A spray tank's outlet elbow must seal at any angle and come off by hand for cleaning. This part holds it to the tank's moulded spout. 400 a year.

Datum: the elbow's sealing face, on the spout's axis; z away from the tank.

- Elbow: flange 36.8 mm across from z = 0 to 4, then a 32 mm round body.
- Gasket: 41 mm outside, 2 mm thick, to be squeezed to 1.6 mm between elbow and spout.
- Spout: right-hand trapezoid thread, 40 mm over its crests, 36.4 mm core, 4 mm pitch, from z = -7 to -19. The moulding may vary by 1%.
- A valve handle sweeps past from z = 9 mm onward.
- With the tank set down, the ground is 28 mm from the axis.
- 0.05 bar of pesticide or fertiliser; wet gloves.

To leave the elbow free to turn, this is a loose nut that pulls on the elbow's flange. Acetal resists the liquids and slides on the moulded spout without seizing. At 400 a year it is turned from bar, and the thread is cut on the lathe too.

The thread has 0.8 mm of play on its diameter, twice what a 1% error makes on 40 mm. It reaches from the mouth, at z = -18, to z = -6. A 41 mm relief beyond it gives the threading tool its run-out and houses the gasket. Then come a 37.2 mm seat for the flange and a 4 mm thick end wall with a 32.4 mm hole.

That wall ends at z = 8, 1 mm short of the valve handle's sweep. The outside is 50 mm, which clears the ground by 3 mm. Eight shallow flutes, milled afterwards, give a wet glove some grip.

The model, in CadQuery:

```python
"""Outlet cap. Fly nut: screws onto the spout and draws the elbow against the gasket, whichever way the valve points; z = 0 is its mouth and z points toward the tank, so the elbow's sealing face lies at z = -18."""

import math
import cadquery as cq


def tan(degrees):
    return math.tan(math.radians(degrees))


FLANK, CUT_PLAY, MOULDED_PLAY = 15, 0.1, 0.3  # of modelled threads
FLUTE_D = 8
FLUTE_DEPTH = 1
FLUTE_START = 7
SPOUT_L = 21
SPOUT_MOUTH = 22
SPOUT_CORE = 36.4
SPOUT_THREAD = (38.6, 4)
SPOUT_CREST = 40
SPOUT_THREAD_AT = -15.5
SPOUT_PLAY = 0.8
OUTLET_D, OUTLET_H, OUTLET_SEAT, OUTLET_THREAD_L, OUTLET_FLUTES = 50, 26, 18, 12, 8  # a fly nut
ELBOW_D = 32
ELBOW_FLANGE_T = 4
ELBOW_PLAY = 0.4
OUTLET_GASKET = (SPOUT_MOUTH, SPOUT_CREST + SPOUT_PLAY + 0.2, 2)
OUTLET_BORE, OUTLET_GROOVE_D, OUTLET_RELIEF_D = SPOUT_CORE + SPOUT_PLAY, SPOUT_CREST + SPOUT_PLAY, OUTLET_GASKET[1]
OUTLET_Z = OUTLET_SEAT - SPOUT_L - 0.8 * OUTLET_GASKET[2]  # the gasket is squeezed by a fifth
OUTLET_THREAD_AT = SPOUT_THREAD_AT - OUTLET_Z - SPOUT_THREAD[1] - MOULDED_PLAY / 2


def thread_width(form, d, side, play):
    """Of a ridge or groove at the diameter d; side is 1 if it widens outward, 0 if it is square."""
    return form[1] / 2 + side * (d - form[0]) * tan(FLANK) + play


def helix(form, inner, outer, side, play, start, turns):
    """A right-hand trapezoid ridge or groove about Z between two diameters, one solid a turn; its middle starts on +X at the height `start`."""
    pitch = form[1]
    turn = (
        cq.Workplane("XZ")
        .polyline([(d / 2, way * thread_width(form, d, side, play) / 2) for d, way in ((inner, -1), (outer, -1), (outer, 1), (inner, 1))])
        .close()
        .sweep(cq.Wire.makeHelix(pitch, pitch, inner / 2), isFrenet=True)
    )
    return [turn.translate((0, 0, start + k * pitch)) for k in range(turns)]


r, bore, relief, hole, shoulder = OUTLET_D / 2, OUTLET_BORE / 2, OUTLET_RELIEF_D / 2, (ELBOW_D + ELBOW_PLAY) / 2, -OUTLET_SEAT - ELBOW_FLANGE_T
cap = (
    cq.Workplane("XZ")
    .polyline([
        (relief, 0), (r - 1, 0), (r, -1), (r, 1 - OUTLET_H), (r - 1, -OUTLET_H), (hole, -OUTLET_H), (hole, shoulder), (bore, shoulder), (bore, -OUTLET_SEAT),
        (relief, -OUTLET_SEAT), (relief, -OUTLET_THREAD_L), (bore, relief - bore - OUTLET_THREAD_L), (bore, bore - relief)])
    .close()
    .revolve(360, (0, 0), (0, 1))
)

first, *others = helix(SPOUT_THREAD, OUTLET_BORE - 1, OUTLET_GROOVE_D, -1, CUT_PLAY, OUTLET_THREAD_AT, 5)
thread = first
for groove in others:
    thread = thread.union(groove)
cap = cap.cut(thread)

flutes = (
    cq.Workplane("XY", origin=(0, 0, -FLUTE_START))
    .polarArray(r - FLUTE_DEPTH + FLUTE_D / 2, 0, 360, OUTLET_FLUTES)
    .circle(FLUTE_D / 2)
    .extrude(-OUTLET_H)
)

result = cap.cut(flutes)
```
